A 4.2 kg battery in a hard plastic case slides into a drone's sheet-metal tray many times a day. Two runners carry it, 800 a year in all.
- The tray's floor is 2 mm aluminium, 248 mm long. Screw holes lie 10, 117 and 224 mm from its front edge, on a line 10.5 mm from the side wall. They are countersunk from below for M3 x 6 screws.
- Other screw heads stand 3.2 mm above the floor, 23 mm inward of that line. The case must pass over them.
- The case is 94 mm high, and the retaining lips are 102 mm above the floor. It needs about 2 mm of play.
- It comes in from the rear, often tilted, with a gloved hand.
- A hard landing presses both runners with 280 N together.
- Dust, water and spray; no grease.

Acetal slides dry on plastic and aluminium and hardly swells in water. The load hardly matters: 280 N over two strips is well under 0.1 MPa.

Thickness follows from the gap. At 6 mm, the case clears the screw heads by 2.8 mm and keeps 2 mm of play under the lips. A width of 14 mm leaves 3.5 mm to the side wall.

The strip is 247 mm long and supports the case over nearly the whole tray. Its rear end is cut as a 30 degree ramp over the full height, so a tilted case rides up instead of catching.

Three threaded M3 holes take screws from below, which leaves no head in the sliding face. After 2 mm of tray the screw has 4 mm of thread left, so its tip stays below the sliding face. Flat strip, sawn and drilled, needs no tool.

The part in CadQuery (millimetres):

```python
"""Battery runner. x = 0 is the line of its screws and z = 0 the top of the tray's floor; y runs to the rear, with the tray's front edge at y = -98."""

import math
import cadquery as cq

BED_FROM = -98
BED_TO = 150
RUNNER_W = 14
RUNNER_T = 6
RUNNER_RAMP = 60
RUNNER_SCREWS = (-88, 19, 126)


def tan(angle):
    return math.tan(math.radians(angle))


RUNNER_END = BED_TO - RUNNER_T  # the middle of its ramp

ramp = RUNNER_T / 2 * tan(RUNNER_RAMP)
runner = (
    cq.Workplane("YZ")
    .polyline([(BED_FROM, 0), (RUNNER_END + ramp, 0), (RUNNER_END - ramp, RUNNER_T), (BED_FROM, RUNNER_T)])
    .close()
    .extrude(RUNNER_W / 2, both=True)
)
screws = cq.Workplane("XY").pushPoints([(0, y) for y in RUNNER_SCREWS]).circle(1.5).extrude(RUNNER_T)

result = runner.cut(screws)
```
